On the crimper's roll carrier we need an eye that takes the push of the press cylinder. Its height must be adjustable at assembly and then stay put.

All heights are from the axis of the 10 mm pin through the eye. The carrier's top face is 26 mm below, with an M12 thread 22 mm deep. The cylinder's fork comes down over the eye. Its gap is 12 mm wide, and it ends 13.5 mm below the pin. In the gap, the end of the cylinder rod, 16 mm across, stands 11 mm above the pin. Fork and eye tilt against each other by 9.3 degrees. The carrier is shimmed sideways by up to 0.4 mm either way.

The push is up to 5.5 kN. Lifting the carrier takes less than 330 N, but up to 5 kN if it jams. The joint is hosed down. 40 a year.

Eye and threaded shank are one piece, turned from 28 mm C45 bar. The eye's sides are then milled flat and the pin hole drilled. Nickel plating protects it from the hosing.

- **Thickness:** 11.2 mm leaves 0.4 mm on each side in the fork for shimming. The pin presses with 5500/(10 x 11.2) = 49 N/mm².
- **Top:** it ends 9 mm above the pin, so that it passes under the rod end when tilted. The 4 mm of metal over the hole carries only the lifting pull; a jam at 5 kN is to be tested.
- **Underside:** the push lands here, on 6 mm of metal above the shank.
- **Shank:** it ends 44 mm below the pin and enters the carrier by 18 mm. A lock nut 10.8 mm high fits in the 12.5 mm under the fork and holds the height.
- **Neck:** under the push, the thread undercut of 9.5 mm is the weakest section, at 5500/71 = 77 N/mm².

The part in FreeCAD (millimetres):

```python
"""Eye bolt. Built about its eye."""

import FreeCAD as App
import Part
from FreeCAD import Vector

RELIEF = {8: (6.4, 2), 12: (9.5, 3), 35: (32.7, 3)}  # thread undercuts: diameter and width
CLEVIS_PIN_D = 10
CLEVIS_W = 24
CLEVIS_GAP = 12
EYE_UP, EYE_DOWN, EYE_THREAD, EYE_L, EYE_BAR, EYE_BEVEL = 9, 11, 12, 44, 28, 2.5
EYE_PLAY = 0.8
RIGHT = Vector(1, 0, 0)

half, width, (root, neck) = CLEVIS_W / 2, CLEVIS_GAP - EYE_PLAY, RELIEF[EYE_THREAD]

eye = Part.makeBox(width, CLEVIS_W, EYE_UP + EYE_DOWN, Vector(-width / 2, -half, -EYE_DOWN))
bar = Part.makeCylinder(EYE_BAR / 2, EYE_UP + EYE_DOWN, Vector(0, 0, -EYE_DOWN))
bar = bar.makeChamfer(EYE_BEVEL, [e for e in bar.Edges if len(e.Vertexes) == 1])
eye = eye.common(bar)

undercut = Part.makeCylinder(root / 2, neck, Vector(0, 0, -EYE_DOWN - neck))
thread = Part.makeCylinder(EYE_THREAD / 2, EYE_L - EYE_DOWN - neck, Vector(0, 0, -EYE_L))
thread = thread.makeChamfer(1, [e for e in thread.Edges if e.BoundBox.ZMax < -EYE_L + 0.1])
eye = eye.fuse([undercut, thread]).removeSplitter()

eye = eye.cut(Part.makeCylinder(CLEVIS_PIN_D / 2, CLEVIS_W, Vector(-half, 0, 0), RIGHT))

result = eye
Part.show(result)
```
